Design the lid that closes the electronics end of a micro servo. Measure down from the seam where it meets the body, a 28 x 13 mm tube with 1.1 mm walls, rebated 0.55 mm inside to a height of 0.9 mm on three sides. Its four screw posts, 1.7 mm in radius, end flush with the seam and interrupt the rebate. A circuit board of 10.2 x 21 mm has its underside at 3.6 mm; solder tails reach 0.8 mm further, and the board hangs on the motor, which a knock must not unseat. The motor, 12 mm round and 10 mm across the flats that face the long walls, reaches 2.8 mm below the seam; its axis is 6.68 mm from the centre, away from the lead. Four screws with 3.2 mm heads, 1.2 mm high, pass at ±4.85, ±12.35 mm from the centre and must seat at 5.0 mm. Through one end wall comes a flat lead in a rubber grommet, 5.4 mm wide and 3.2 mm high when squeezed, with a 6.2 x 0.7 mm flange inside. The servo drops through a 28.5 x 13.5 mm cut-out with 9 mm free below the seam. It must keep out dust; 50,000 are needed a year.

A shallow tray does this job, moulded in PA6-GF30 with a 0.9 mm floor and 1.1 mm walls. It is 5.8 mm high, which leaves 0.5 mm under the solder tails.

The screw seats lie above the floor's underside, so each corner has an outside pocket. Inside, a solid post over each pocket carries the clamping load to the seam, and the floor steps up round it, so that the two join over 0.9 mm. The two posts beside the motor are pared back to clear it. The heads stand 0.4 mm proud, within the free depth.

Four small ledges end 0.05 mm under the board. They don't touch it in normal use, but a knock that drives the motor down lands on them.

A lip 0.5 mm thick and 0.8 mm high enters the body's rebate on three sides, locates the lid and blocks dust. The fourth side has an open notch for the grommet, so the lead needn't be threaded through the lid. Two ribs behind the notch hold the grommet's flange against the wall.

CAD program (CadQuery, mm):

```python
"""Bottom cover. z points up to the body: 0 is the outer end of the screw heads, and the seam lies at 6.2 (LOWER_SEAM). The lead leaves at +y."""

import cadquery as cq

WIDTH = 13.0
LENGTH = 28.0
CORNER_R = 1.2
WALL, DRAFT, EDGE_R = 1.1, 0.5, 0.5
BASE_Z = 0.4
LOWER_SEAM = 6.2
LIP_T, LIP_H, SEAM_PLAY = 0.5, 0.8, 0.05
FLOOR_T, LEDGE_W, LEDGE_L, LEDGE_GAP, LEDGE_YS = 0.9, 0.8, 0.8, 0.05, (-8.8, 8.4)
PAD_Z = 18.4
INSIDE_R = 0.3
SCREW_X = 4.85
SCREW_Y = 12.35
SCREW_HEAD_H = 1.2
SCREW_POCKET = 1.75
SCREW_CLEAR_D = 1.5
POST_R = 1.7
SCREW_PLACES = [(sx * SCREW_X, sy * SCREW_Y) for sy in (-1, 1) for sx in (-1, 1)]
OUTPUT_Y, GEAR_CENTRES = 6.4, 6.75
MOTOR_CENTRES = 6.33
PIN_Y = OUTPUT_Y - GEAR_CENTRES
MOTOR_Y = PIN_Y - MOTOR_CENTRES
END_PLAY = 0.05
MOTOR_D = 12.0
MOTOR_FLATS = 10.0
MOTOR_L = 15.0
MOTOR_PLAY = 0.3
BOARD_T = 0.8
BOARD_Z = PAD_Z - MOTOR_L - BOARD_T
GROMMET_W, GROMMET_H, GROMMET_RIM, GROMMET_FLANGE_T = 5.4, 3.2, 0.4, 0.7
GROMMET_RIB_T = 0.8
LEAD_Z = LOWER_SEAM - GROMMET_H / 2


def level(z, y=0.0):
    return cq.Workplane("XY", origin=(0, y, z))


def drafted(plan, z0, z1, angle=DRAFT):
    """A sketch extruded from z0 to z1, its walls leaning in by the draft."""
    return level(z0).placeSketch(plan).extrude(z1 - z0, taper=angle)


def room_plan(wall, play=0.0):
    """The inside of a shell, less the four screw posts; with play, what fits into it."""
    wall, post = wall + play, POST_R + play
    x, y = WIDTH / 2 - wall, LENGTH / 2 - wall
    post_x, post_y = SCREW_X - post, SCREW_Y - post
    points = [
        (x, -post_y), (x, post_y), (post_x, post_y), (post_x, y),
        (-post_x, y), (-post_x, post_y), (-x, post_y), (-x, -post_y),
        (-post_x, -post_y), (-post_x, -y), (post_x, -y), (post_x, -post_y),
        (x, -post_y),
    ]
    return (
        cq.Sketch()
        .polygon(points)
        .vertices("not (>X or <X or >Y or <Y)")
        .fillet(post)
        .reset()
        .vertices(">X or <X or >Y or <Y")
        .fillet(EDGE_R - play)
        .reset()
    )


def motor_room(grow=0.0):
    round_part = drafted(cq.Sketch().circle((MOTOR_D + grow) / 2), LOWER_SEAM, BOARD_Z)
    flats = drafted(cq.Sketch().rect(MOTOR_FLATS + grow, 2 * MOTOR_D), LOWER_SEAM, BOARD_Z)
    return round_part.intersect(flats).translate((0, MOTOR_Y, 0))


def bottom_cover_form():
    """The outside of the bottom cover, with a pocket at each corner for a screw head."""
    outline = cq.Sketch().rect(WIDTH, LENGTH).vertices().fillet(CORNER_R).reset()
    plan = cq.Sketch().rect(4 * SCREW_POCKET, 4 * SCREW_POCKET).vertices().fillet(SCREW_POCKET).reset()
    form = drafted(outline, LOWER_SEAM, BASE_Z).faces("<Z").edges().fillet(EDGE_R)
    pocket = drafted(plan, BASE_Z, SCREW_HEAD_H, 2)
    for sx in (-1, 1):
        for sy in (-1, 1):
            form = form.cut(pocket.translate((sx * (SCREW_X + SCREW_POCKET), sy * (SCREW_Y + SCREW_POCKET), 0)))
    return form


floor = BASE_Z + FLOOR_T
room = (
    drafted(room_plan(WALL), LOWER_SEAM, floor)
    .faces("<Z")
    .edges()
    .fillet(INSIDE_R)
    .union(motor_room(MOTOR_PLAY))
)
# The floor steps up over the screw heads
room = room.cut(
    level(floor).pushPoints(SCREW_PLACES).circle(SCREW_POCKET + LEDGE_W).extrude(SCREW_HEAD_H - BASE_Z)
)
# Four ledges stand just under the board, so that a knock can't unseat the motor
room = room.cut(
    level(floor)
    .pushPoints([(side * (WIDTH / 2 - WALL), y) for side in (-1, 1) for y in LEDGE_YS])
    .rect(2 * LEDGE_L, LEDGE_W)
    .extrude(BOARD_Z - LEDGE_GAP - floor)
)
# Two ribs keep the grommet's flange against the wall
rib_y = LENGTH / 2 - WALL - 2 * END_PLAY - GROMMET_FLANGE_T - GROMMET_RIB_T / 2
rib_x0 = GROMMET_W / 2 - GROMMET_RIM
rib_x1 = SCREW_X - SCREW_CLEAR_D / 2
room = room.cut(
    level(floor, rib_y)
    .pushPoints([(side * (rib_x0 + rib_x1) / 2, 0) for side in (-1, 1)])
    .rect(rib_x1 - rib_x0, GROMMET_RIB_T)
    .extrude(LEAD_Z - floor)
)

cover = bottom_cover_form().cut(room)
# Lip on three sides; the grommet takes the fourth
lip_plan = (
    room_plan(WALL - LIP_T - SEAM_PLAY, SEAM_PLAY)
    .rect(WIDTH - 2 * WALL, LENGTH - 2 * WALL, mode="s")
    .push([(0, LENGTH / 2)])
    .rect(WIDTH, 4 * WALL + 2 * SEAM_PLAY, mode="s")
    .reset()
)
cover = cover.union(level(LOWER_SEAM).placeSketch(lip_plan).extrude(LIP_H))
# Notch for the grommet
cover = cover.cut(
    cq.Workplane("XZ", origin=(0, LENGTH / 2, LOWER_SEAM))
    .rect(GROMMET_W, 2 * GROMMET_H)
    .extrude(WALL + 2 * END_PLAY)
    .edges("|Y")
    .fillet(EDGE_R)
)
# The cored screw holes widen toward the seam
cover = cover.cut(
    level(SCREW_HEAD_H)
    .pushPoints(SCREW_PLACES)
    .circle(SCREW_CLEAR_D / 2)
    .extrude(LOWER_SEAM - SCREW_HEAD_H, taper=-DRAFT)
)

result = cover
```
